This sheet closes the hollow base of a countertop oven and carries the cooking chamber. Sizes are from the centreline (x), the oven's front (y) and the underside (z).

- Rests on two ledges, flat from x 319 to 346 each side. At the front it ends on top of the air intake's plate, flush with that plate's front face at y 8.
- Carries about 80 kg, half of it through the chamber's two rear feet.
- Neighbours with 5.5 mm holes: rear feet at x ±220, y 517; front frame at x ±282, y 74, its flange lying on the floor back to y 88; side trays at x ±288, y 318 and 518; rear panel, inner face at y 558, at x ±240, z 14.
- Cooling air rises from the base into a bay each side, at least 5,000 mm² per bay. The bay starts at x 273.5; the trays' feet leave y 332 to 504 free.
- A cable grommet for a 24 mm hole at x 240, y 100; its lips are 28 mm across.
- Indoors, warm filtered air.
- 2,000 a year.

The floor has to hold the chamber up, let air through and give five neighbours something to screw into. One laser-cut sheet of 1.5 mm stainless 430, folded once, does it.

It is 690 wide, so 26 mm lies on each ledge. The rear edge turns up 24 mm. That flange takes the rear panel's screws and stiffens the sheet beside the feet. Even alone it would carry them: 196 N x 99 mm / 144 mm³ = 135 MPa, below the steel's yield.

Each air window is 38 x 166 with 6 mm corners, about 6,280 mm². It runs from x 276 to 314 and y 335 to 501, so it clears the tray's wall, its feet and the ledge.

All the screw holes are 3.3 mm pilots for 4.2 mm sheet-metal screws, so no nuts are needed under a floor that is closed from below.

The grommet's hole is at y 104, 4 mm further back than asked. At y 100 the front frame's flange would end right at the hole's edge and land on 2 mm of the grommet's lip. At y 104 the lip starts at y 90, 2 mm clear of the flange, and the cable bends enough to follow.

The model, in FreeCAD:

```python
"""Floor."""

import math

import FreeCAD as App
import Part
from FreeCAD import Vector

SKIN = 1
CHASSIS = 1.5
PILOT = 3.3
WIDTH = 700
DEPTH = 560
SIDE = WIDTH / 2
INSIDE = SIDE - 3  # half width of the chassis
REAR_Y = DEPTH - 2 * SKIN
INTAKE_Y = 8
TRAY_X, TRAY_Y = 272, 418
BAY_WINDOW = (38, 166)
BACK_Y = 485
SIDES = (1, -1)

SCREWS = {
    "tray": [(s * (TRAY_X + 16), TRAY_Y + y) for s in SIDES for y in (-100, 100)],
    "frame": [(s * 282, 74) for s in SIDES],
    "foot": [(s * 220, BACK_Y + 32) for s in SIDES],
    "rear": [(s * 240, 14) for s in SIDES]}


def point(y, z):
    return Vector(2 - INSIDE, y, z)


def bend(radius):
    """Quarter arc from the floor up to the rear edge."""
    y, z = REAR_Y - 2 * CHASSIS, 2 * CHASSIS
    d = radius * math.sqrt(0.5)
    return Part.Arc(point(y, z - radius), point(y + d, z - d), point(y + radius, z))


# Sheet with its rear edge bent up
outline = [
    Part.LineSegment(point(INTAKE_Y, 0), point(REAR_Y - 2 * CHASSIS, 0)),
    bend(2 * CHASSIS),
    Part.LineSegment(point(REAR_Y, 2 * CHASSIS), point(REAR_Y, 24)),
    Part.LineSegment(point(REAR_Y, 24), point(REAR_Y - CHASSIS, 24)),
    Part.LineSegment(point(REAR_Y - CHASSIS, 24), point(REAR_Y - CHASSIS, 2 * CHASSIS)),
    bend(CHASSIS),
    Part.LineSegment(point(REAR_Y - 2 * CHASSIS, CHASSIS), point(INTAKE_Y, CHASSIS)),
    Part.LineSegment(point(INTAKE_Y, CHASSIS), point(INTAKE_Y, 0)),
]
profile = Part.Wire([curve.toShape() for curve in outline])
floor = Part.Face(profile).extrude(Vector(2 * (INSIDE - 2), 0, 0))

windows = []
for s in SIDES:
    x = s * (TRAY_X + 4 + BAY_WINDOW[0] / 2)
    corner = Vector(x - BAY_WINDOW[0] / 2, TRAY_Y - BAY_WINDOW[1] / 2, -4.5)
    box = Part.makeBox(*BAY_WINDOW, 9, corner)
    upright = [e for e in box.Edges if abs(e.tangentAt(e.FirstParameter).z) > 0.9]
    windows.append(box.makeFillet(6, upright))

floor_holes = [
    Part.makeCylinder(PILOT / 2, 9, Vector(x, y, -4.5))
    for x, y in SCREWS["tray"] + SCREWS["frame"] + SCREWS["foot"]
]

rear_holes = [
    Part.makeCylinder(PILOT / 2, 9, Vector(x, REAR_Y + SKIN - 4.5, z), Vector(0, 1, 0))
    for x, z in SCREWS["rear"]
]

# Far enough back for the grommet's lip to clear the front frame's flange
grommet = Part.makeCylinder(24 / 2, 9, Vector(240, 104, -4.5))

result = floor.cut(windows + floor_holes + rear_holes + [grommet])
Part.show(result)
```
